An infrared range sensor looks out through a dark plastic window. Light from its emitter can bounce inside the gap to the window and blind the receiver, so the gap has to be closed between the two.

- The sensor's front is 14 by 10 mm. Emitter and receiver are 2.5 mm round openings, 4 mm apart centre to centre, on its long middle line.
- Gap to the window: 1.4 mm, give or take a few tenths.
- The sensor sees about 30 degrees to each side of straight ahead.
- The window is flat over 18 mm. It slides down across this part when the robot's cover is fitted, and up again for service.
- The part stays on the sensor when the cover is off.

2,000 a year.

Soft foam suits a gap that varies. At 2 mm thick it is squeezed to 1.4 mm, so it still touches both sides when the gap is a few tenths wider. It has to be a black microcellular grade that stops infrared, because many black foams let it through. An adhesive back keeps it on the sensor, and a slip film in front lets the window slide past.

The outline follows the sensor's front, 14 by 10 mm, with 1 mm corners. Two openings, each 3.5 by 5 mm, are parted by a web of 1.5 mm. That is all the room there is between emitter and receiver, and the web is what blocks the stray light.

Outward and up and down, the openings are wider than the optics. At 30 degrees the light spreads 0.8 mm over the 1.4 mm gap, and on those sides the foam stays clear of it. Toward the web it does not: the web stands flush with the optics, and at 30 degrees it shades the inner 0.8 mm of a 2.5 mm opening, over a quarter of its area. The sensor therefore gets less light at the left and right edges of its view. No web avoids this, because the two spreads need 1.6 mm and there is only 1.5 mm. Laser cutting makes the narrow web without a die pulling at it.

The model, in FreeCAD:

```python
"""Sensor gasket."""

import FreeCAD as App
import Part
from FreeCAD import Vector

RANGE_NOSE = (14, 10, 15)
GASKET_T, GASKET_OPENING, GASKET_WEB = 2, (3.5, 5), 1.5  # squeezed to 1.4; its web parts emitter and receiver


def rounded_block(length, width, radius, x=0):
    block = Part.makeBox(length, width, GASKET_T, Vector(x - length / 2, -width / 2, 0))
    uprights = [e for e in block.Edges if abs(e.CenterOfMass.z - GASKET_T / 2) < 1e-6]
    return block.makeFillet(radius, uprights)


part = rounded_block(*RANGE_NOSE[:2], 1)
pitch = GASKET_OPENING[0] + GASKET_WEB
for x in (-pitch / 2, pitch / 2):
    part = part.cut(rounded_block(*GASKET_OPENING, 0.5, x))

result = part
Part.show(result)
```
